Each of these rings seals one side of a polished 10.5 mm ball in a valve for water or 15% glycol, 5 to 40 °C, at up to 15 bar. The ring sits in a 10.7 mm chamber against a flat wall 5.8 mm from the ball's centre, and a 5 mm passage must stay clear through it. A slot in the ball sweeps out to 4.09 mm from the centre and must never touch the ring. Both walls are fixed metal stops, so the ring itself has to supply the sealing squeeze; 6,000 are needed a year.

Fixed walls mean that the squeeze must be built into the ring. I turn it from PTFE, which slides on the polished ball, resists the coolant and flows cold into place.

The ring is 1.65 mm thick, so its front stands 4.15 mm from the ball's centre, 0.06 mm clear of the slot. As turned, the hollow is 0.15 mm too shallow for the ball, and the outside is 10.65 mm. Screwing up the valve sinks the ball in by that 0.15 mm and spreads the ring until it fills the 10.7 mm chamber, which seals its outside too.

The hollow is bored in the same chucking as the front face, since its depth and the ring's thickness together set the squeeze. The back edge has a 0.3 mm chamfer.

The part in OpenSCAD (millimetres):

```openscad
// Seat. Its back, which lies on the chamber's wall, is at z = 0, and the ball's centre is at z = 5.8.
// It is drawn as squeezed in the valve; free = true gives it as turned.

$fn = 96;

VALVE_BORE = 5;
CHAMBER_D = 10.7;
PLAY = 0.1;  // on the diameter of what slips into a bore
EDGE = 0.3;  // lead-in chamfers
BALL_D = 10.5;
SEAT_FRONT = 4.15;
SEAT_BACK = 5.8;
SEAT_SQUEEZE = 0.15;  // how far the ball sinks into each seat; they are drawn squeezed
FREE_SEAT_D = CHAMBER_D - PLAY / 2;

free = false;

// Ring on z = 0, with a chamfer around its lower outer edge
module ring(d, bore, height) {
    rotate_extrude()
        polygon([
            [bore / 2, 0],
            [d / 2 - EDGE, 0],
            [d / 2, EDGE],
            [d / 2, height],
            [bore / 2, height]
        ]);
}

module seat(free = false) {
    difference() {
        ring(free ? FREE_SEAT_D : CHAMBER_D, VALVE_BORE, SEAT_BACK - SEAT_FRONT);
        translate([0, 0, SEAT_BACK + (free ? SEAT_SQUEEZE : 0)])
            sphere(d = BALL_D);
    }
}

seat(free);
```
